On a mower's wing arm, a belt-driven gearbox slides on a flat seat, and this part is the fixed point from which an M12 screw draws it outward to tighten the belt, against a pull of about 5 kN. Measured from the gearbox's input axis, the seat's top is 109 mm below and the seat is 140 mm wide and ends 215 mm out; the gearbox's outer face stands 90 mm out, can move 12 mm further out and 25 mm in, and has the screw's thread 88 mm below the axis, while a round shaft guard of 48 mm radius runs outward at axis height. The outer face's lower edge has a 5 mm chamfer. The yearly need is 120, two for each machine, working outdoors in dust and wet grass.

The screw's head pulls on the outer face, so the lug is a short upright cantilever on the seat. It is laser cut from 15 mm S355 and welded along its foot.

The hole is 21 mm above the seat, in line with the gearbox's thread. At 5 kN the foot sees 5,000 × 21 = 105,000 Nmm. An 80 mm wide foot, 15 mm thick, has a section modulus of 3,000 mm³, so the stress is 35 MPa.

The lug's inner face stands 105 mm out. That leaves 3 mm when the gearbox has used all its outward travel, and 8 mm down at the seat, where the gearbox's chamfer makes room for the inner weld. The sides taper to 44 mm at the top, which ends 18 mm below the shaft guard. The 13.5 mm hole lets the M12 screw find its thread.

The model, in CadQuery:

```python
"""Tension lug, drawn flat: y is up from the gearbox's input axis, and z = 0 is the middle of the thickness, 112.5 out from that axis."""

import cadquery as cq

TENSION_AT = (120, -88)
TENSION_T = 15
GEAR_BOX = (180, 140, 218)

CRADLE_TOP = -GEAR_BOX[2] / 2

z = TENSION_AT[1]

result = (
    cq.Workplane("XY")
    .polyline([(40, CRADLE_TOP), (22, z + 22), (-22, z + 22), (-40, CRADLE_TOP)])
    .close()
    .extrude(TENSION_T / 2, both=True)
    .edges("|Z")
    .edges(">Y")
    .fillet(10)
    .faces(">Z")
    .workplane(origin=(0, z, 0))
    .hole(13.5)
)
```
